- Insulating body of a small motor's commutator. Front face z = 0, z rearward; mm.
- Bonded on a 2.0 shaft. A stop washer lies at z = 4.9.
- Carries three copper segments of 108°, inner radius 2.2, 0.3 thick, from z = 1.2 to 4.7. Their risers reach outward to radius 6.3 at z = 1.2 and need backing.
- A ring, bore 5.03, holds the segments down from z = 1.8 to 2.6.
- Brushes run on a 5.0 diameter from z = 3.05 to 4.45; nothing may fill the gaps between segments there.
- In front, 0.2 away, the winding's insulator ends in a sleeve 4.2 across with a notch 1.4 wide and 0.8 deep. It sets the timing: notch 33° clockwise from the middle of a segment, seen from the rear.
- Coil ends are soldered to the risers at about 250 °C. 4,290 rpm.
- 100,000 a year.

Soldering decides the material. An ordinary thermoplastic would soften under the risers and let the segments shift, so I mould it in phenolic resin.

A barrel 4.4 mm across carries the segments. The flange in front, 7.4 mm across and 1.2 mm thick, backs the inner part of the risers and leaves their tips free for the wire. Three ribs of 12° fill the gaps between segments and space them evenly. They rise to 5.0 mm across, so they also seat the ring, and they stop at z = 2.6, under the ring's rear edge. Where the brushes run the gaps stay open.

Timing comes from a lug on the front face, 1.3 mm wide and 0.8 mm high, 33° clockwise from a segment's middle as seen from the rear. It enters the notch by 0.6 mm with 0.05 mm on each side. The bore is 2.03 mm, which leaves a thin glue line on the shaft. At 4.85 mm the body ends just short of the washer.

The part in build123d (millimetres):

```python
"""Commutator core. Three ribs stand between the segments and take the ring; the lug in front enters the notch in the winding's insulator.
Core and ring are thermosets, which bear the heat of soldering."""

import math
from build123d import *

SPINDLE_D = 2  # rotor shaft
RUN_D = SPINDLE_D + 0.03
END_PLAY = 0.05  # in front of each piece of a stack; the rest of the stack's play lies behind it
SMALL_LEAD = 0.15
BOX_L = 21
SMALL_FLANGE_T = 0.5
SPOT_FACE = 0.7
GAP_AT = 27  # degrees from the motor's terminals to the gap between its magnets
POLES, LAMINATIONS, LAMINATION_T = 3, 28, 0.5
CORE_L = LAMINATIONS * LAMINATION_T
INSULATOR_L = 3.55
WASHER_T = 0.25
FRONT_BUSH_Z = BOX_L + SPOT_FACE
FRONT_WASHER_Z = FRONT_BUSH_Z + SMALL_FLANGE_T + END_PLAY
CORE_Z = FRONT_WASHER_Z + WASHER_T + END_PLAY + INSULATOR_L
STACK_ROOM = 0.2  # takes up the stack's scatter: the commutator is bonded at a gauge length, which leaves 0.25 of end play
COMMUTATOR_Z, COMMUTATOR_L = CORE_Z + CORE_L + INSULATOR_L + STACK_ROOM, 4.85
BARREL_D, COMMUTATOR_FLANGE_D, COMMUTATOR_FLANGE_T = 4.4, 7.4, 1.2
SEGMENT_T = 0.3
SEGMENT_ARC = 108
SEGMENT_Z = COMMUTATOR_Z + COMMUTATOR_FLANGE_T
COMMUTATOR_D = BARREL_D + 2 * SEGMENT_T
COMMUTATOR_AT = 60 - GAP_AT  # a brush bridges a coil when its tooth faces the middle of a magnet
KEY_W = 1.3
KEY_H = 0.8
KEY_FROM = 1.25
RING_Z = SEGMENT_Z + 2 * SEGMENT_T
RING_T = 0.8


def polar(r, degrees):
    return r * math.cos(math.radians(degrees)), r * math.sin(math.radians(degrees))


def section(points, radii=None):
    """A half section [(r, z), ...] to revolve about z; radii rounds corners by their number."""
    with BuildSketch(Plane.XZ) as sketch:
        Polygon(*points, align=None)
        for corner, radius in (radii or {}).items():
            fillet(sketch.vertices().sort_by_distance((*points[corner], 0))[0], radius)
    return sketch.sketch


def arc_strip(inner, outer, arc, at=0):
    """A part of a ring, centred on the angle at."""
    with BuildSketch() as sketch:
        with BuildLine():
            ends = [at - arc / 2, at, at + arc / 2]
            inside = ThreePointArc(*[polar(inner, a) for a in ends])
            outside = ThreePointArc(*[polar(outer, a) for a in ends])
            Line(inside @ 0, outside @ 0)
            Line(inside @ 1, outside @ 1)
        make_face()
    return sketch.sketch


bore_d = RUN_D

inner, mouth, barrel, flange = bore_d / 2, RUN_D / 2 + SMALL_LEAD, BARREL_D / 2, COMMUTATOR_FLANGE_D / 2
with BuildPart() as part:
    revolve(section([(mouth, 0), (flange, 0), (flange, COMMUTATOR_FLANGE_T), (barrel, COMMUTATOR_FLANGE_T),
                     (barrel, COMMUTATOR_L - SMALL_LEAD), (barrel - SMALL_LEAD, COMMUTATOR_L), (inner, COMMUTATOR_L),
                     (inner, mouth - inner)]), Axis.Z)
    with BuildSketch(Plane.XY.offset(COMMUTATOR_FLANGE_T)):
        with PolarLocations(0, POLES, 180 / POLES):
            add(arc_strip(barrel - SMALL_LEAD, COMMUTATOR_D / 2, 360 / POLES - SEGMENT_ARC))
    extrude(amount=RING_Z + RING_T - SEGMENT_Z, dir=(0, 0, 1))
    with PolarLocations(KEY_FROM, 1, -COMMUTATOR_AT):
        Box(KEY_W, KEY_W, KEY_H, align=(Align.MIN, Align.CENTER, Align.MAX))

result = part.part
```
